The red push plate of a robot's emergency stop needs a yellow background, as ISO 13850 asks. The plate sits in the smooth white back of the robot, an upright cylinder of 202 mm radius. Its outline, in heights above the floor, has a straight top edge 106 mm wide at 464, tips 142 mm apart at 442, and an arc below that dips to 403. The opening round this outline is 0.6 mm larger; along the top the plate itself stops at 462.6, which leaves a 2 mm gap for a fingernail. The plate must stay free to move. The smooth area ends below in an edge that rises from 398 mm at the middle to 407 at 40 mm aside and 421 at 60 aside; above there is ample room. Guests touch it and cleaners wipe it daily. 2,000 a year.

Yellow paint would need masking on a white curved shell, so I use self-adhesive polycarbonate film, coloured yellow and 0.25 mm thick. It bends round the 202 mm radius by hand. A steel-rule die cuts the ring flat in one stroke. It follows the unrolled outline, 167 mm wide where the view from behind shows 162; a ring cut flat to that view would lap over the plate's tips.

The inner edge follows the push plate's outline 1 mm outside it. That is 0.4 mm back from the opening's edge, so that the film doesn't overhang the gap and catch the moving plate. A hand alone doesn't place it that closely, so the film is laid on round a stepped plug that fits both the opening and the ring.

An even border would run off the smooth area at the bottom. I therefore take an outline 11 mm larger than the plate and raise it by 8. The yellow is then 18 mm wide above, about 10 at the sides and 2 below, where it just stays on the cylinder. It comes closest to the smooth area's edge about 65 mm aside, with 0.4 mm left. The thin lower edge is the compromise; most of the colour stands above, where a standing person sees it.

CAD program (build123d, mm):

```python
"""Stop surround. Self-adhesive film on the rear shell: with the push plate (FLAP) it makes the red on yellow of ISO 13850."""

from build123d import *

PANEL_R, SILL_Z = 202, 620
FLAP = [(53, 464), (71, 442), (0, 403)]
SURROUND, SURROUND_RISE, SURROUND_T = (1, 11), 8, 0.25  # the stop's yellow ground: its edges from the push plate's, the outer one raised to stay on the smooth area
CAST_FILLET = 1


def facing_front(y):
    """An upright plane that looks forward; its sketch has x and height."""
    return Plane.XZ.offset(-y)


def flap_outline(grow=0):
    (x0, z0), (x1, z1), low = FLAP
    with BuildSketch() as outline:
        with BuildLine():
            Polyline((-x1, z1), (-x0, z0), (x0, z0), (x1, z1))
            ThreePointArc((x1, z1), low, (-x1, z1))
        make_face()
        fillet(outline.vertices().group_by(Axis.Y)[-1], 14)
        fillet([v for v in outline.vertices() if abs(v.X) > x1 - 1], 4)
        if grow:
            offset(amount=grow)
    return outline.sketch


def turned(profile, roots=()):
    """Radius and height, turned about z. roots: the corners that a casting has rounded."""
    with BuildPart() as part:
        with BuildSketch(Plane.XZ) as section:
            Polygon(*profile, align=None)
            if roots:
                fillet([section.vertices().sort_by_distance(root)[0] for root in roots], CAST_FILLET)
        revolve(axis=Axis.Z)
    return part.part


def tube(outside, bore, length, z=0):
    return turned([(bore / 2, z), (outside / 2, z), (outside / 2, z + length), (bore / 2, z + length)])


with BuildPart() as surround:
    with BuildSketch(facing_front(PANEL_R + 5)):
        with Locations((0, SURROUND_RISE)):
            add(flap_outline(SURROUND[1]))
        add(flap_outline(SURROUND[0]), mode=Mode.SUBTRACT)
    extrude(amount=35)
    add(tube(2 * (PANEL_R + SURROUND_T), 2 * PANEL_R, SILL_Z), mode=Mode.INTERSECT)

result = surround.part
```
